- Takes silicone from a cartridge and passes it to a tube elbow below, at up to 7 bar.
- Datum: underside of the cartridge holder's base, up positive.
- The base has a female M24 × 1.5 thread from 0 to +19 mm. Above the base, air at up to 7 bar surrounds the cartridge, so this joint must be airtight.
- Cartridge: its shoulder stands at +19 mm. Its nipple, male M15 × 1.5, reaches down to +4 mm. It is screwed in and out by hand at each change.
- Gasket under the shoulder: 15.5 × 21 × 2 mm, fluorine rubber, to be squeezed by about a fifth.
- Elbow: G1/8 stud, 6 mm long. It must seat at -48 mm, so that the glue tube runs level to the valve.
- The part stays in the base when cartridges are changed, but must come out for cleaning.
- Quantity: 300 a year.

Cured silicone has to be scraped or pulled out of this part, so it is stainless steel 303, turned and tapped from both ends.

Its top stands at +17.4 mm. That leaves 1.6 mm for the 2 mm gasket, a squeeze of 20%. The M15 × 1.5 thread goes down to +1 mm, 3 mm beyond the nipple, so the cartridge always closes on the gasket and not on the thread's end.

Outside, the M24 × 1.5 thread ends in a 21.8 mm relief, and a 30 mm barrel pulls up square against the base. Sealant on the thread keeps the air in. The wall between relief and nipple thread is 3.4 mm.

Below the nipple the passage narrows by a short cone to 8.8 mm, which is wide for thick silicone and also suits the G1/8 port, 8 mm deep at the lower end. The outside tapers to 15 mm there, and so sheds weight that the head would carry. Flats 27 mm across, close under the base, take a thin spanner: they are 7 mm long, so it may be 6 mm thick at most, and a common one does not enter. Four shallow grooves ring the barrel.

The part in OpenSCAD (millimetres):

```openscad
// Outlet cone. It is sealed into the base, and takes the cartridge's nipple on a gasket.
//
// Up is +z, and z = 0 lies 16 mm above the underside of the base.

$fn = 96;

CONE_FLATS = 27;
FLATS_L = 7;
GLUE_PORT_Z = 62;
ELBOW_H = 13;
HOLDER_AT = [-90, -26, 139];
HOLDER_SHELF_T = 16;
CONE_THREAD = 24;
NIPPLE_THREAD = 15;
CONE_TOP = 1.4;
CONE_BARREL = 20;
NIPPLE_END = -15;
NIPPLE_RUN_OUT = 4.5;
CONE_D = 30;
CONE_RIB_Z = [-25.5, -28, -30.5, -33];
CONE_GROOVE = [1, 0.5];  // width, depth
CONE_PITCH = 1.5;
RECESS_L = 3;
G18 = 9.73;
G18_CORE = 8.8;
PORT_DEPTH = 8;
DRILL_POINT = 0.3;  // length of a 118 degree point, in diameters
eps = 0.01;

CONE_END = GLUE_PORT_Z + ELBOW_H - HOLDER_AT[2];

thread = CONE_THREAD / 2;
under = -HOLDER_SHELF_T;
core = (NIPPLE_THREAD - CONE_PITCH) / 2;

// Two flats for a spanner, from z up over a length l.
module flats(across, z, l) {
    for (side = [0, 180])
        rotate([0, 0, side])
            translate([across / 2, -across, z])
                cube([across / 2, 2 * across, l + eps]);
}

module profile() {
    difference() {
        polygon([
            [G18 / 2, CONE_END],
            [7.5, CONE_END],
            [14, under - CONE_BARREL],
            [CONE_D / 2, under - CONE_BARREL],
            [CONE_D / 2, under],
            [thread - 1.1, under],
            [thread - 1.1, under + RECESS_L],
            [thread, under + RECESS_L],
            [thread, CONE_TOP - 1],
            [thread - 1, CONE_TOP],
            [NIPPLE_THREAD / 2, CONE_TOP],
            [NIPPLE_THREAD / 2, NIPPLE_END],
            [core, NIPPLE_END],
            [core, NIPPLE_END - NIPPLE_RUN_OUT],
            [G18_CORE / 2, NIPPLE_END - NIPPLE_RUN_OUT - DRILL_POINT * (2 * core - G18_CORE)],
            [G18_CORE / 2, CONE_END + PORT_DEPTH],
            [G18 / 2, CONE_END + PORT_DEPTH]
        ]);
        for (z = CONE_RIB_Z)
            translate([CONE_D / 2 - CONE_GROOVE[1], z - CONE_GROOVE[0] / 2])
                square([CONE_GROOVE[1] + eps, CONE_GROOVE[0]]);
    }
}

difference() {
    rotate_extrude() profile();
    flats(CONE_FLATS, under - FLATS_L, FLATS_L);
}
```
